Air enters each finger bellows of an exercise glove through this fitting. Take the middle plane of the clip that holds the bellows' end as datum, on the bellows' axis. The clip is 6 mm long and closes round a 9 mm bore.

The bellows is soft TPU. Its open neck has a 7.6 mm bore and a 0.5 mm wall, ends at the datum, and widens into the first fold 3 mm in front of it. Behind the clip, a silicone tube with a 3 mm bore and 6 mm outside diameter arrives on the same axis.

The joint must stay tight from 80 kPa of vacuum to 140 kPa of pressure. The bellows' end pulls inward with up to 10 N and pushes outward with up to 17 N. Keep the airway at least 1.5 mm wide. The fitting goes into the bellows before the bellows goes into its clip. We use 150,000 a year.

The neck itself can be the seal. A 7.9 mm spigot carries an 8.4 mm bead, which stretches the 7.6 mm neck by about 10%, and the clip backs the neck from outside. 

Two shoulders hold the fitting lengthwise. In front, an 8.7 mm head sits in the first fold; with the 0.5 mm wall round it, it is 9.7 mm across and can't be blown out through the 9 mm clip. Behind, a 10.4 mm flange rests 0.05 mm off the clip's rear face and takes the vacuum's pull. Between neck and flange an 8.9 mm collar fills the clip.

The tube goes on a 4 mm barb, 1 mm over its bore. The airway narrows from 4.8 mm in the spigot to 1.7 mm at the barb's end, which leaves 0.8 mm of wall there. Acetal is stiff enough to keep the bead round. The mould parts along the axis, and one pin forms the passage.

The model, in build123d:

```python
"""Inlet nipple. Pushed into the bellows' rear neck; its flange takes the vacuum's pull behind the first clip."""

from build123d import *

CLIP_W = 6
ROOT_D = 8.6
ROOT_WALL = 0.5
NECK_BORE = ROOT_D - 2 * ROOT_WALL  # sized by a blow pin at each end of the moulding
SPIGOT_D, SPIGOT_BEAD, SPIGOT_HEAD, SPIGOT_REACH = 7.9, 8.4, 8.7, 5
END_NECK_D = SPIGOT_D + 2 * ROOT_WALL  # stretched over its spigot; the clip is sized for it
NIPPLE_D, NIPPLE_L = 10.4, 2
TUBE_D = 6
TUBE_BORE = 3
BARB_L, BARB_OVER, BARB_WALL = 4.5, 1, 0.65


def lathe(profile):
    """A solid about z from (radius, z) points, closed along the axis."""
    with BuildPart() as body:
        with BuildSketch(Plane.XZ):
            Polygon((0, profile[0][1]), *profile, (0, profile[-1][1]), align=None)
        revolve(axis=Axis.Z)
    return body.part


def barb_profile(root, bore=TUBE_BORE, length=BARB_L):
    radius = bore / 2
    return [(radius + 0.3, root), (radius + 0.3, root + length - 2.4), (radius + BARB_OVER / 2, root + length - 2.2), (radius + 0.15, root + length)]


NIPPLE_ROOT = CLIP_W / 2 + NIPPLE_L


def spigot_profile():
    """From the spigot's point to the end of the neck that is stretched over it, at z = 0.

    The neck seals on the bead by its own stretch, and the clip backs it there.
    The head lies in the first fold, and with the wall round it can't pass the clip.
    """
    land, bead, head, neck = SPIGOT_D / 2, SPIGOT_BEAD / 2, SPIGOT_HEAD / 2, CLIP_W / 2
    return [(NECK_BORE / 2 - 0.4, -SPIGOT_REACH), (head, -neck - 1.1), (head, -neck - 0.9), (land, -neck - 0.4), (land, -1.9), (bead, -1.1), (land, -1), (land, 0)]


SPIGOT_BORE = 4.8


def inlet_passage():
    return Rot(90, 0, 0) * lathe([(SPIGOT_BORE / 2, -SPIGOT_REACH), (SPIGOT_BORE / 2 - 0.1, CLIP_W / 2 - 0.5), (0.95, NIPPLE_ROOT - 0.8),
                                  (TUBE_BORE / 2 - BARB_WALL, NIPPLE_ROOT + BARB_L)])


flange = CLIP_W / 2 + 0.05
with BuildPart() as nipple:
    add(Rot(90, 0, 0) * lathe([*spigot_profile(), (END_NECK_D / 2, 0), (END_NECK_D / 2, flange), (NIPPLE_D / 2, flange), (NIPPLE_D / 2, flange + 0.8),
                               (TUBE_D / 2, NIPPLE_ROOT), *barb_profile(NIPPLE_ROOT)]))
    add(inlet_passage(), mode=Mode.SUBTRACT)

result = nipple.part
```
